- Hollow shaft of a robot joint's motor; 800 a year, at up to 3000 rpm.
- Datum: rear face of the front bearing; forwards is plus.
- Front bearing 25 x 37 x 7 at 0 to +7; rubber lip seal for a 25 mm shaft at +8 to +12.
- The gear's wave generator, 24 mm bore with a flat, bonded on from +12.8 to +22.5. It thrusts with up to 88 N either way.
- Rotor, 40 mm bore, from -3 to -25; 1.6 N m at peak.
- Rear bearing 20 x 27 x 4, from -31 to -35.
- Behind it a brake hub with a flat and a magnet ring, both 19.5 mm bore, to -52.5.
- A 16 mm cable tube passes through the whole length at another speed and mustn't be touched.
- The arm carries its own joints: keep it light.

A rubber lip soon wears a groove in soft steel, and a rusty track would cut the lip. That points to 420 stainless, turned, then hardened and ground where the seal runs.

The 16.8 mm bore leaves 0.4 mm round the cable tube. Diameters step down both ways from the rotor, so every part slides on from its own end. The seal needs a thin fitting sleeve: the step at +12.8 has only a 0.15 mm chamfer, which would cut the lip.

A collar behind the front bearing takes thrust forwards. For thrust backwards, a groove 0.4 mm deep holds a snap ring before the bearing.

The rotor is bonded on two lands, each 3 mm long, against a rear collar. At 2 MPa they hold about 28 N m, against 1.6, so the metal between them is turned down to 22 mm diameter to save mass.

Flats 0.5 mm deep drive the wave generator and the brake hub. Against thrust forwards only its bond keeps the wave generator on the shaft; at 2 MPa it holds over 1 kN, against 88 N. The rear journal stops 0.2 mm short of its bearing's face, so the hub seats on the bearing and not on the step.

CAD program (build123d, mm):

```python
"""Large motor shaft. z runs forwards; the brief's datum, the front bearing's rear face, lies at z = -31.3."""

from types import SimpleNamespace as Sizes
from build123d import *

BOND = 0.025
EDGE = 0.4
WAVE_PLAY = 0.01
BALL_BEARINGS = {"6805": (25, 37, 7), "6803": (17, 26, 5), "6704": (20, 27, 4), "6702": (15, 21, 4), "6700": (10, 15, 4)}
SNAP_PLAY = 0.05
SNAP_LAND = 1.2
SHAFT_RING, SHAFT_GROOVE = (1.5, 0.6), (0.4, 1)  # the snap ring before the front bearing: width, and thickness, which is chosen in steps of 0.05 to leave SNAP_PLAY at most; its groove's depth and width
REAR_LIP = 0.8  # behind the cable tube's bearing
BRAKE_HUB_LENGTH = 8
CAP_THICK = 8
CAP_PILOT = 1.5
MID_WALL = 6
WAVE_WASHER = 0.8
THIN_WALL = 1.5
ENCODER_THICK = 2
ENCODER_GAP = 0.5
ENCODER_ROOM = 9
ENCODER_SHIM = 0.5
REAR_FLOOR = 5
BOARD_LIFT = 4
SPOKE_END = 8


def joint_module(**sizes):
    """A module's sizes, with the radii and levels that follow from them."""
    m = Sizes(**sizes)
    m.skirt, m.rim_screws, m.body, m.groove = m.skin - 3, m.skin - 6, m.skin - 9, m.skin - 1.5
    m.inner, m.outer, m.roller_width = m.roller[0] / 2, m.roller[1] / 2, m.roller[2]
    m.hub, m.can = m.inner + 3, m.stator + THIN_WALL
    m.spoke_root, m.spoke_tip = m.hub + 2, m.skirt - SPOKE_END
    m.radial_z = m.ring / 2 - 0.25
    m.roller_back = m.ring + m.reach
    m.roller_front = m.roller_back + m.roller_width
    m.sensor_back = m.roller_front + 4.5
    m.sensor_front = m.sensor_back + m.sensor_thick
    m.cup_z = m.roller_back - 4
    m.spline_front = m.cup_z - m.cup_depth
    m.spline_back = m.spline_front - m.spline_width
    m.cap_back = m.spline_back - CAP_THICK
    m.front_bearing_z = m.spline_back - 5.5 - BALL_BEARINGS[m.front_bearing][2]
    m.stack_front = m.cap_back - CAP_PILOT - 1 - m.overhang
    m.stack_back = m.stack_front - m.stack
    m.wall_front = m.stack_back - m.overhang - 1
    m.brake_front = m.wall_front - MID_WALL
    m.brake_back = m.brake_front - m.brake_length
    m.floor_front = m.brake_back - ENCODER_ROOM
    m.floor_back, m.reader_z = m.floor_front - REAR_FLOOR, m.floor_front + ENCODER_SHIM
    m.board_z, m.tube_bearing_z = m.floor_back - BOARD_LIFT, m.floor_back + REAR_LIP
    m.tube = BALL_BEARINGS[m.tube_bearing][0] / 2
    m.journal, m.rear_journal = BALL_BEARINGS[m.front_bearing][0] / 2, BALL_BEARINGS[m.rear_bearing][0] / 2
    m.cap_boss = m.front_bearing_z - SNAP_PLAY - m.snap_ring[1] - SNAP_LAND
    m.rear_bearing_z = m.wall_front - BALL_BEARINGS[m.rear_bearing][2]
    m.washer_z, m.hub_back = m.rear_bearing_z - WAVE_WASHER, m.brake_front - BRAKE_HUB_LENGTH
    m.nose, m.tail = m.journal - 0.5, m.rear_journal - 0.25
    return m


LARGE = joint_module(
    name="Large", skin=53, ring=11, reach=6, screw=4, radial_length=14, radial_thread=8, roller=(45, 70, 10), clamp_screws=39, sensor_thick=8, spokes=8, spoke=6.5, rim_count=16, rim_length=14,
    gear=25, spline=42.5, spline_width=10, spline_screws=37.5, spline_length=20, cup=31.5, cup_depth=21.8, cup_room=32.5,
    boss=20, boss_bore=10, boss_thick=5, boss_screws=15, boss_count=8, boss_length=16, hub_screws=17,
    stator=35, air_gap=25.5, rotor_bore=20, stack=22, overhang=5, rotor_land=3, bay_corner=5.4, motor_screws=40.5, phase_wire=1.6,
    front_bearing="6805", rear_bearing="6704", tube_bearing="6702", seal=(25, 32, 4), tube_seal=(16, 22, 3), snap_ring=(2, 1.2), snap_depth=0.5, snap_width=1.5, shaft_bore=8.4, tube_bore=6.5,
    brake=28, brake_length=13, brake_screws=24, rated=87, peak=110, gear_torque=87, motor_torque=1.5, brake_torque=1.5)


def corners(profile):
    """A turned profile's points (radius, z); a third number chamfers that corner."""
    points = []
    for before, point, after in zip([profile[-1], *profile], profile, [*profile[1:], profile[0]]):
        here = Vector(point[:2])
        sides = [here + (Vector(other[:2]) - here).normalized() * point[2] for other in (before, after)] if len(point) > 2 else [here]
        points += [(p.X, p.Y) for p in sides]
    return points


def section(profile):
    """A half section, to revolve about z."""
    return Face(Wire.make_polygon([(r, 0, z) for r, z in corners(profile)]))


def relief(radius, rear, front):
    """All that lies outside a turned neck."""
    return make_ring(2 * radius, 2 * LARGE.skin, front - rear, rear)


def shaft_end(m):
    return m.brake_back - ENCODER_GAP - ENCODER_THICK


def journal_end(m):
    """Just short of the rear bearing's face, so that the brake's hub stops on the bearing."""
    return m.rear_bearing_z + 0.2


def motor_shaft_profile(m):
    nose, seat = m.nose - WAVE_PLAY, m.rotor_bore - BOND
    return [(m.shaft_bore, m.spline_front, 0.3), (nose, m.spline_front, EDGE), (nose, m.spline_back + 0.3), (m.journal, m.spline_back + 0.3, 0.15), (m.journal, m.front_bearing_z),
            (m.journal + 1.4, m.front_bearing_z), (m.journal + 1.4, m.stack_front), (seat, m.stack_front, EDGE), (seat, m.stack_back),
            (seat + 1, m.stack_back), (seat + 1, m.stack_back - 1.5), (m.rear_journal + 1, m.stack_back - 1.5), (m.rear_journal + 1, m.wall_front),
            (m.rear_journal, m.wall_front), (m.rear_journal, journal_end(m)), (m.tail, journal_end(m)), (m.tail, shaft_end(m), 0.3), (m.shaft_bore, shaft_end(m))]


FLAT = 0.5  # driving flats on the motor shaft


def shaft_flats(m):
    """For the wave generator and the brake's hub: distance from the axis, and from where to where."""
    return [(m.nose - FLAT, m.spline_back + 0.3, m.spline_front), (m.tail - FLAT, shaft_end(m), journal_end(m))]


def shaft_neck(m):
    """Radius, rear and front flank of the neck between the two lands on which the rotor is bonded."""
    return m.rear_journal + 1, m.stack_back + m.rotor_land, m.stack_front - m.rotor_land


def shaft_groove(m):
    """Radius, rear and front flank of the groove before the front bearing; it runs on under the bearing's edge."""
    flank = m.front_bearing_z + BALL_BEARINGS[m.front_bearing][2] + SNAP_PLAY + SHAFT_RING[1]
    return m.journal - SHAFT_GROOVE[0], flank - SHAFT_GROOVE[1], flank


def make_ring(bore, outside, width, z=0, edge=0):
    """A bearing ring, seal, spacer or washer, by its diameters; edge chamfers its rim or, if negative, its bore."""
    with BuildPart() as ring:
        with BuildSketch(Plane.XY.offset(z)):
            Circle(outside / 2)
            Circle(bore / 2, mode=Mode.SUBTRACT)
        extrude(amount=width)
        if edge:
            chamfer([e for e in ring.edges().filter_by(GeomType.CIRCLE) if e.radius == (bore if edge < 0 else outside) / 2], abs(edge))
    return ring.part


m = LARGE

with BuildPart() as shaft:
    revolve(section(motor_shaft_profile(m)), Axis.Z)
    add(relief(*shaft_neck(m)), mode=Mode.SUBTRACT)
    add(relief(*shaft_groove(m)), mode=Mode.SUBTRACT)
    for x, back, front in shaft_flats(m):
        with Locations((x, 0, back)):
            Box(2, 12, front - back, align=(Align.MIN, Align.CENTER, Align.MIN), mode=Mode.SUBTRACT)

result = shaft.part
```
